Background: water evaporating from an open pan on the chamber floor keeps an incubator humid. A ring welded into the pan's centre fences off a spot that is cooled from below, where surplus moisture condenses.

Requirements, from the centre of the pan's place on the floor:

- At least 2 L of water outside the ring, with room to carry it. The ring is up to 156 mm in diameter in the water, and stands on a foot 140 mm in diameter inside.
- The floor is flat over a width of 380 mm, and cold within 56 mm of the centre. The pan must lie flat there.
- Two blunt cones stand on the floor at x = ±140: 5 mm high, 26 mm across at the foot, flanks at 35°. They locate the pan, which is freed by lifting its front edge.
- The lowest shelf is 119 mm above the floor.
- Wet at 37 °C, dry at 180 °C, wiped with ethanol; no crevices.
- 1,500 a year; the user must see which side is the front.

A drawn pan has no seams where deposits could settle. I use 0.8 mm stainless 304, drawn once and electropolished.

Inside it is 354 × 360 mm, so it lies on the 380 mm flat. Less the ring, 108,000 mm² remain. Two litres stand 19 mm deep. At a depth of 34 mm this leaves 15 mm of wall above the water. Tilting the pan by 4° to free it raises the water at the back by 180 × tan 4° = 13 mm, so it stays in. Vertical corners are R20 and the floor's edge R6, which a cloth can reach and a single draw can form.

The rim is 18 mm wide all round. It stiffens the thin wall and gives fingers a hold for lifting the front. An 8 mm hole in it marks that side.

Two dimples in the floor fit over the cones. They are 0.4 mm taller than the cones, so the pan rests on its floor and not on the dimples; only then does the centre touch the cold spot. Their 35° flanks let the pan lift off when it is tilted.

The part in build123d (millimetres):

```python
"""Water pan."""

from math import radians, tan
from build123d import *

PAN_W = 354
PAN_D = 360
PAN_H = 34
PAN_R = 20
PAN_RIM = 18
DRAWN = 0.8
PAN_MARK = (0, -PAN_D / 2 - 11)
MARK_D = 8
PAN_BOSS_XS = (-140, 140)
BOSS_R = 13
BOSS_H = 5
BOSS_SLOPE = 35
CUT = Mode.SUBTRACT


def holes(places, d, depth=200):
    with Locations(*places):
        Cylinder(d / 2, 2 * depth, mode=CUT)


def outline(points):
    """A polygon; a third number rounds that corner."""
    with BuildSketch() as sketch:
        with BuildLine():
            Polyline(*[p[:2] for p in points], close=True)
        make_face()
        for x, y, r in (p for p in points if len(p) == 3):
            fillet(sketch.vertices().sort_by_distance((x, y, 0))[0], r)
    return sketch.sketch


def turned(section):
    with BuildPart() as part:
        with BuildSketch(Plane.XZ):
            add(section)
        revolve(axis=Axis.Z)
    return part.part


def drawn(w, h, r, depth, rim, t, punch_r, die_r=4):
    """A deep-drawn box by its inside sizes: the flange's top is z = 0, the bottom lies below."""
    with BuildPart() as part:
        for grow, mode in ((t, Mode.ADD), (0, CUT)):
            with BuildPart(mode=mode) as form:
                with BuildSketch():
                    RectangleRounded(w + 2 * grow, h + 2 * grow, r + grow)
                extrude(amount=-depth - grow)
                fillet(form.edges().group_by(Axis.Z)[0], punch_r + grow)
                with BuildSketch(Plane.XY.offset(-grow)):
                    RectangleRounded(w + 2 * rim, h + 2 * rim, r + rim)
                extrude(amount=2 * t)
                under = form.faces().filter_by(Plane.XY).sort_by(Axis.Z)[1]
                fillet(under.inner_wires()[0].edges(), die_r + t - grow)
    return part.part


def boss(skin, play=0):
    """A blunt cone that is pressed into a sheet; skin moves it to the sheet's other face, and play makes it taller."""
    slope, tall = radians(BOSS_SLOPE), BOSS_H + play
    foot = BOSS_R + skin * tan(slope / 2) + play / tan(slope)
    return turned(outline([(0, skin), (foot, skin), (foot - tall / tan(slope), tall + skin, 4 + skin), (0, tall + skin)]))


def pan_form(rim=PAN_RIM):
    with BuildPart() as part:
        add(drawn(PAN_W, PAN_D, PAN_R, PAN_H, rim, DRAWN, 6))
        for form, mode in ((boss(DRAWN, 0.4), Mode.ADD), (boss(0, 0.4), CUT)):  # dimples that fit over the floor's cones, 0.4 taller so that they don't rest on them
            with Locations(*[(x, 0, -PAN_H - DRAWN) for x in PAN_BOSS_XS]):
                add(form, mode=mode)
    return part.part


with BuildPart() as part:
    add(pan_form())
    holes([PAN_MARK], MARK_D)  # marks the front

result = part.part
```
